Four cast aluminium pegs centre a plastic bowl and drive it round a small orbit; this part goes between a peg and its socket. Taking the peg's tip as zero, the peg is 20 mm in diameter there, widens downward at 2° a side, has a 2 mm tip radius and is 38 mm tall. The socket is 25.2 mm in diameter at the same level, widens at the same 2°, and its roof is 8 mm above the tip. It is sunk in a slope, so it has no wall toward the bowl's centre; its mouth lies some 25 mm below the tip on the outer side and 15 mm at the flanks, with the edge rounded to 6 mm. Castings and mouldings scatter by a few tenths. With the bowl full, two pegs may have to carry 800 N each at 28.75 Hz. The bowl is lifted off for cleaning, and the part must stay on the peg. It gets wet with compound. 2,000 are used each year.

The gap between peg and socket is 2.6 mm a side, and it has to be filled without play despite the scatter. A rubber thimble with a nominal 3 mm skin is squeezed by 0.4 mm wherever the socket has a wall, so the peg can't hammer or fret the plastic. The side toward the bowl's centre stays free; each cap is pressed from its outer side, and the four together hold the bowl without play.

Its inside follows the peg's 2° taper with 0.05 mm for glue, which keeps it on when the bowl is lifted. The outside has the same taper, so the bowl slides on freely and tightens only over the last 11 mm or so. The cap reaches 26 mm down from the tip and leaves the peg's foot bare. Its crown is 3 mm thick and stays 5 mm below the socket's roof, so that the pegs never carry the bowl's weight.

I choose nitrile, compression moulded over a core pin; the taper lets it strip off.

The model, in build123d:

```python
"""Peg cap. A rubber thimble that takes up the scatter of casting and moulding, so that the peg can't fret the bowl."""

import math
from build123d import *

ROTO_SKIN_R = 1.5
PEG_D = 20
PEG_TIP_R = 2
PEG_CAP_T = 3
PEG_CAP_L = 26
GLUE_GAP = 0.05
CAST_DRAFT = 2
DOME_DRAFT = 1
LEAN, DOME_LEAN = (math.tan(math.radians(draft)) for draft in (CAST_DRAFT, DOME_DRAFT))


def outline(corners):
    with BuildSketch() as sketch:
        Polygon(*[corner[:2] for corner in corners], align=None)
        for x, y, *radius in corners:
            if any(radius):
                fillet(sketch.vertices().sort_by_distance((x, y, 0))[0], radius[0])
    return sketch.sketch


def inset(corners, wall):
    """The section one wall further in; its corners run anticlockwise."""
    inner = []
    for before, (r, z, *radius), after in zip(corners[-1:] + corners, corners, corners[1:] + corners[:1]):
        come, go = Vector(r - before[0], z - before[1]).normalized(), Vector(after[0] - r, after[1] - z).normalized()
        shift = Vector(-come.Y - go.Y, come.X + go.X) * (wall / (1 + come.dot(go)))
        rounded = sum(radius) - wall * math.copysign(1, come.cross(go).Z)
        inner.append((r + shift.X, z + shift.Y, max(rounded, ROTO_SKIN_R)) if r else (0, z + shift.Y))
    return inner


def turned(corners, wall=0):
    """A section revolved about z; with wall, the room inside it."""
    with BuildPart() as part:
        with BuildSketch(Plane.XZ):
            add(outline(inset(corners, wall) if wall else corners))
        revolve(axis=Axis.Z)
    return part.part


def peg(length, skin=0):
    """A drive peg below its tip, which lies on z = 0; with skin, so much larger all round."""
    r = PEG_D / 2 + skin
    return turned([(0, -length), (r + LEAN * length, -length), (r - LEAN * skin, skin, PEG_TIP_R + skin), (0, skin)])


with BuildPart() as part:
    add(peg(PEG_CAP_L, PEG_CAP_T))
    add(peg(PEG_CAP_L, GLUE_GAP), mode=Mode.SUBTRACT)

result = part.part
```
